Each lit push button has two of these, so 400,000 a year. One joins a harness receptacle to one wire of a plug-in lamp, at 12 V and 20 mA, indoors.

Sizes in mm: z is behind the panel's face, y is off the lamp's axis.

- Lamp: a wedge 2.1 thick. Its 0.4 wire runs down one face and up the other at y 2.7, and dips into a groove on each at z 16.2. Grip it from both sides with 1 to 6 N.
- Plastic holder, entered from behind: a groove 8.2 × 0.9 at y 7.8, z 32 to 38.8. Inside, a channel 6.1 wide ends at z 28.3; from there a room 7 wide, out to y 4.05 and within 5 of the lamp's axis, runs on to z 13.6. A latch nub, 2.6 wide, fills z 34.8 to 36.9. Beside the tab, the holder's side is at y 7.35.
- Switch: its top, at z 33.4, covers the axis out to y 5.1.
- Receptacle: 6.3 (IEC 61210), pushed on and pulled off along z with up to 80 N.

The standard tab is 0.8 mm thick, so the whole contact is one 0.8 mm strip of brass C260, made in a progressive die, tumbled and nickel plated. Bends have an inside radius of one thickness.

The tab stands at y 10.3, a 2.5 mm jog out from the shank, to give the receptacle room beside the holder. At 80 N the jog's upper bend sees 80 × 2.5 / (6.35 × 0.8² / 6) = 295 MPa, plus 16 MPa direct. Half-hard brass yields at about 360 MPa.

A push goes through the shank's shoulders into the groove's end, and through the yoke's top edge into the channel's end. A pull is taken by the nub in a 2.8 × 2.2 mm eye. The leaves' heels, 0.1 mm above the switch, back it up.

Two leaves, 2.4 mm wide, rise from the U-shaped yoke and kink inwards at the wire's groove. They are formed about 0.3 mm too close. With a rigid root that would give about 5 N; the yoke's give lowers it to an estimated 3 N, to be tested.

The part in CadQuery (millimetres):

```python
"""Lamp contact. z = 0 is the panel's face and +z points out of its front, so the brief's z is negative here; the lamp's axis is x = y = 0."""

from math import cos, radians, sin, tan
import cadquery as cq

SWITCH_Z = -33.4
LAMP_Z = -12.5
GRIP_Z = -3.7
LEAD_Y = 2.7
STRIP_T, BEND_R = 0.8, 0.8
MID_R = BEND_R + STRIP_T / 2
BLADE_W, BLADE_Y, BLADE_Z, BLADE_CHAMFER, BLADE_HOLE_D, BLADE_HOLE_UP = 6.35, 10.3, -49.7, 1, 2, 4
SHANK_Y, JOG_Z, JOG_ANGLE = 7.8, -39.7, 60
WAIST_W, BLADE_TOP = 4.8, -41.9  # the waist runs from the blade's shoulders to the middle of the jog, where the bending is half
SHANK_W, SHANK_Z, SHANK_TOP = 8, -38.8, -32
EYE_W, EYE_H, EYE_TOP = 2.8, 2.2, -34.7  # the holder's latch snaps into it
YOKE_X, YOKE_Z, YOKE_TOP = 2.5, -31.1, -28.3  # the U that carries both leaves
LEAF_W, LEAF_ANGLE, LEAF_FLARE, JAW_X = 2.4, 25, 2.2, 0.9  # the leaves are drawn free, 0.3 into the lamp's wires
HEEL_Z = SWITCH_Z + 0.1  # the leaves' heels stand over the switch, which backs the latch up
NECK_W = 2 * (YOKE_X - MID_R)
BUMP_X, BUMP_Z = JAW_X + BEND_R + STRIP_T - MID_R / cos(radians(LEAF_ANGLE)), LAMP_Z + GRIP_Z
TAB_PATH = [(-SHANK_Y, YOKE_TOP), (-SHANK_Y, JOG_Z), (-BLADE_Y, JOG_Z - (BLADE_Y - SHANK_Y) / tan(radians(JOG_ANGLE))), (-BLADE_Y, BLADE_Z)]
YOKE_PATH = [(0, -SHANK_Y), (YOKE_X, -SHANK_Y), (YOKE_X, LEAF_W / 2 - LEAD_Y)]
LEAF_PATH = [(YOKE_X, HEEL_Z), (YOKE_X, BUMP_Z - (YOKE_X - BUMP_X) / tan(radians(LEAF_ANGLE))), (BUMP_X, BUMP_Z),
             (BUMP_X + LEAF_FLARE * sin(radians(LEAF_ANGLE)), BUMP_Z + LEAF_FLARE * cos(radians(LEAF_ANGLE)))]


def bent_strip(plane, path, width):
    """Strip of that width, bent along a path in the plane and standing on it."""
    strip = plane
    # Up the left side of the path, then back down the other
    for i, run in enumerate((path, path[::-1])):
        points = [cq.Vector(*p) for p in run]
        ways = [(b - a).normalized() for a, b in zip(points, points[1:])]
        sides = [cq.Vector(-w.y, w.x) * (STRIP_T / 2) for w in ways]
        start, end = points[0] + sides[0], points[-1] + sides[-1]
        strip = strip.lineTo(start.x, start.y) if i else strip.moveTo(start.x, start.y)
        for j, corner in enumerate(points[1:-1]):
            setback = MID_R * tan(ways[j].getAngle(ways[j + 1]) / 2)
            bend_start = corner - ways[j] * setback + sides[j]
            bend_end = corner + ways[j + 1] * setback + sides[j + 1]
            strip = strip.lineTo(bend_start.x, bend_start.y).tangentArcPoint(bend_end, relative=False)
        strip = strip.lineTo(end.x, end.y)
    return strip.close().extrude(width)


# Blade, jog and shank
half = [
    (BLADE_W / 2 - BLADE_CHAMFER, BLADE_Z),
    (BLADE_W / 2, BLADE_Z + BLADE_CHAMFER),
    (BLADE_W / 2, SHANK_Z),
    (SHANK_W / 2, SHANK_Z),
    (SHANK_W / 2, SHANK_TOP),
    (NECK_W / 2, SHANK_TOP),
    (NECK_W / 2, YOKE_TOP),
]
outline = (
    cq.Workplane("XZ")
    .polyline(half + [(-x, z) for x, z in reversed(half)])
    .close()
    .moveTo(0, BLADE_Z + BLADE_HOLE_UP)
    .circle(BLADE_HOLE_D / 2)
    .extrude(2 * BLADE_Y)
)
eye = (
    cq.Workplane("XZ", origin=(0, 0, EYE_TOP - EYE_H / 2))
    .rect(EYE_W, EYE_H)
    .extrude(2 * BLADE_Y)
    .edges("|Y")
    .fillet(0.1)
)
contact = (
    bent_strip(cq.Workplane("YZ", origin=(-SHANK_W / 2, 0, 0)), TAB_PATH, SHANK_W)
    .intersect(outline.cut(eye))
)

# Waist behind the blade's shoulders
jog_middle = (cq.Vector(*TAB_PATH[1]) + cq.Vector(*TAB_PATH[2])) / 2
jog_plane = cq.Plane(
    origin=(WAIST_W / 2, jog_middle.x, jog_middle.y),
    xDir=(0, sin(radians(JOG_ANGLE)), cos(radians(JOG_ANGLE))),
    normal=(1, 0, 0),
)
waist = (
    cq.Workplane(jog_plane)
    .moveTo(-BLADE_W / 2, 0)
    .rect(BLADE_W, BLADE_W)
    .extrude(SHANK_W)
    .cut(
        cq.Workplane("YZ", origin=(WAIST_W / 2, -BLADE_Y, BLADE_TOP - BLADE_W / 2))
        .rect(2 * BLADE_W, BLADE_W)
        .extrude(SHANK_W)
    )
)
contact = contact.cut(waist).cut(waist.mirror("YZ"))

# Yoke and two leaves, whose bumps press the lamp's wire into the wedge's groove
yoke = bent_strip(cq.Workplane("XY", origin=(0, 0, YOKE_Z)), YOKE_PATH, YOKE_TOP - YOKE_Z)
leaf = bent_strip(cq.Workplane("XZ", origin=(0, LEAF_W / 2 - LEAD_Y, 0)), LEAF_PATH, LEAF_W)
spring = yoke.union(leaf)
contact = contact.union(spring).union(spring.mirror("YZ"))

result = contact
```
